The stator slots of our servo motor are lined, but still open to the bore. I need the piece that closes them, keeps the wires in and insulates them from the tooth tips.

From the shaft axis: the tooth tips' inner shoulders lie at radius 29.5, with a mouth 2.2 wide between them. The liner's legs start there too, 4.1 apart, and spread by 0.35 for each millimetre outward. The stack is 85 long and the liner stands out 3 at each end. The wire is 0.9 thick at up to 300 V; surface paths to steel must be 3 mm or more. The piece goes in lengthwise together with the coil, then all is impregnated. It may see 130 °C. Yearly need: 54,000, 18 per motor.

A flat strip would close the mouth, but at its edges the wire would be only the strip's thickness away from the tooth tip. So I make it a U whose legs lie inside the liner's legs and lap them by 4 mm. Within the stack, any path from wire to steel then has to run along that lap, which beats the 3 mm asked for.

The base is 4.1 wide, 2.8 of it flat between the bends, over a 2.2 mouth, so it rests on both shoulders and can't drop into the bore. The legs follow the slot's taper. The material is a class F laminate of aramid and polyester (the program's PET stands for it), 0.5 thick, cut from a formed channel; it suits 130 °C and is stiff enough to be pushed in endwise. At 91 long it ends flush with the liner, so the 3 mm at each end holds all round the slot.

The part in CadQuery (millimetres):

```python
"""Slot wedge."""

from math import cos, radians, tan
import cadquery as cq

SLOTS = 18
LAMINATION_T = 0.5
LAMINATIONS = 170
STACK_L = LAMINATIONS * LAMINATION_T
LINER_T, LINER_CUFF, WEDGE_LAP = 0.5, 3, 4  # the wedge's legs lap the liner's: 3 of creepage or more all round
STATOR = dict(slot=(29.5, 42), tooth=5.2)


def slot_half(core, x, room=0.0):
    """Half the width of a slot between parallel teeth, at radius x."""
    half = radians(180 / SLOTS)
    return x * tan(half) - (core["tooth"] / 2 + room) / cos(half)


WEDGE_BEND_R = 0.3


def wedge_block(near, tip, room, bend_r):
    """A block that fills the slot from near to tip, less room at each side, with its near corners rounded."""
    near_y, tip_y = slot_half(STATOR, near, room), slot_half(STATOR, tip, room)
    return (
        cq.Workplane("XY")
        .polyline([(near, -near_y), (tip, -tip_y), (tip, tip_y), (near, near_y)])
        .close()
        .extrude(STACK_L / 2 + LINER_CUFF, both=True)
        .edges("|Z and <X")
        .fillet(bend_r)
    )


near, tip = STATOR["slot"][0], STATOR["slot"][0] + WEDGE_LAP
outer = wedge_block(near, tip, LINER_T, WEDGE_BEND_R + LINER_T)
inner = wedge_block(near + LINER_T, tip, 2 * LINER_T, WEDGE_BEND_R)

result = outer.cut(inner)
```
